A pair of links connects the earthed steel crank of a breaker's pole shaft to the contact carrier of one pole. Design the link.

Datum is the crank's pin, 8 in diameter; the carrier's pin, also 8, lies 51 from it. At the crank the link has 6.5 between crank and pin head. The crank lies beside the link's face, and with the poles open its edge comes within 37 of the carrier pin's axis. At the carrier it enters a slot that narrows to 6.4 and leaves 12 beyond the pin's axis and 12 below it. The crank turns 55° and the carrier 11.6°, in about 35 ms.

The carrier sits beside live parts at 690 V, so the link must insulate: 14 clearance and 16 creepage.

The worst load is compression in a short circuit. I estimate 6 x (325 N x 133 + 186 N x 91) / 151 = 2.4 kN at the carrier's pin, or 1.2 kN a link.

Indoors, -5 to 40 °C. We build 2,000 breakers a year, so 12,000 links.

This link is the insulation between the contact carrier and an earthed crank, so it cannot be metal. G10 glass-epoxy laminate insulates and also carries the load. It is routed from 6 mm sheet, with no tool to pay for.

The crank covers part of the link's face, so the insulation counts from the crank's edge to the carrier's pin: 37 - 4 = 33, well over the 14 of clearance and the 16 of creepage asked. The 6 thickness runs freely in the 6.5 at the crank and in the carrier's slot, which narrows to 6.4. Ordinary 6 mm sheet can be about 0.5 thicker and would bind there, so order it sanded to 6 ± 0.2: at 6.2 it still has 0.2 of play in the slot.

Both ends have a radius of 10, which turns inside the 12 left round the carrier's pin. Across a hole that leaves (20 - 8.1) x 6 = 71 mm², so 1.2 kN gives 17 MPa. The pin presses with 1,200 / (8 x 6) = 25 MPa. Both are low for this laminate, though the 1.2 kN itself is an estimate to be tested.

The holes are 8.1, so that the link turns on its pins. It is symmetrical and fits either way round.

The model, in CadQuery:

```python
"""Pole link."""

import cadquery as cq

POLE_LINK = 51
POLE_LINK_T = 6

length = POLE_LINK
half_width = 10
t = POLE_LINK_T
bore = 8.1

link = (
    cq.Workplane("XY")
    .center(length / 2, 0)
    .slot2D(length + 2 * half_width, 2 * half_width)
    .pushPoints([(-length / 2, 0), (length / 2, 0)])
    .circle(bore / 2)
    .extrude(t / 2, both=True)
)

result = link
```
